A book box needs the wall that carries its lid's two hinges. Taking the middle of the wall's outer bottom edge as origin, the corners of the box are at x = ±153 mm, where side walls 10 mm thick and 42 mm high end in 45° faces; the floor's 2.5 mm screws come up 13 mm at x = 0 and ±90 mm, 5 mm in from the outer face. The hinge leaves, 1.5 mm thick, lie on the outer face with 2.5 x 8 mm wood screws at x = ±91.5 and ±106.5 mm, 33.9 mm up, and a knock on the open lid puts up to 1 N m on each hinge, pulling at its screws. The box lives indoors at 30 to 70 % humidity; 2,000 a year.

The wall must hold short screws in its face and longer ones in its edge. I use 10 mm plywood, ripped to 42 mm and mitred on the saw: 306 mm long outside, 286 mm inside, to meet the side walls.

The hinge screws reach 6.5 mm into the face. Their pilots are 1.8 mm and 7 mm deep, which leaves 3 mm of wood, so nothing shows inside. A leaf under 1 N m levers on its lower end, about 9.5 mm below the screws: 1000 / 9.5 / 2 is about 53 N on each, which the thread has to hold in the plies.

The floor screws get 1.8 mm pilots 14 mm deep, in the middle of the thickness. Both edges of the rim are bevelled 1 mm, where hands and the lid meet it.

The model, in CadQuery:

```python
"""Back wall."""

import math

import cadquery as cq

BOX_L = 306
WALL_T = 10
WALL_H = 42
MITRE = 45
RIM_BEVEL = 1  # both edges of each rim, where box and lid meet
HINGE_X = 99
HINGE_GAP = 0.8
HINGE_HOLE_PITCH, HINGE_HOLE_AT = 15, 8.5
HINGE_SCREW_X = [side * HINGE_X + end * HINGE_HOLE_PITCH / 2 for side in (-1, 1) for end in (-1, 1)]
HINGE_PILOT = (1.8, 7)
BASE_PILOT = (1.8, 14)
LONG_FIXINGS = (-90, 0, 90)

outer = BOX_L / 2
inner = outer - WALL_T / math.tan(math.radians(MITRE))
hinge_z = WALL_H + HINGE_GAP / 2 - HINGE_HOLE_AT

# Along x, the outer face at y = 0 and the inner at y = WALL_T
wall = (
    cq.Workplane("XY")
    .polyline([(-outer, 0), (outer, 0), (inner, WALL_T), (-inner, WALL_T)])
    .close()
    .extrude(WALL_H)
    .faces(">Z")
    .edges("|X")
    .chamfer(RIM_BEVEL)
)

# Base pilots, up from the underside
diameter, depth = BASE_PILOT
wall = (
    wall.copyWorkplane(cq.Workplane("XY"))
    .pushPoints([(x, WALL_T / 2) for x in LONG_FIXINGS])
    .circle(diameter / 2)
    .cutBlind(depth)
)

# Hinge pilots, in from the outer face
diameter, depth = HINGE_PILOT
result = (
    wall.copyWorkplane(cq.Workplane("XZ"))
    .pushPoints([(x, hinge_z) for x in HINGE_SCREW_X])
    .circle(diameter / 2)
    .cutBlind(-depth)
)
```
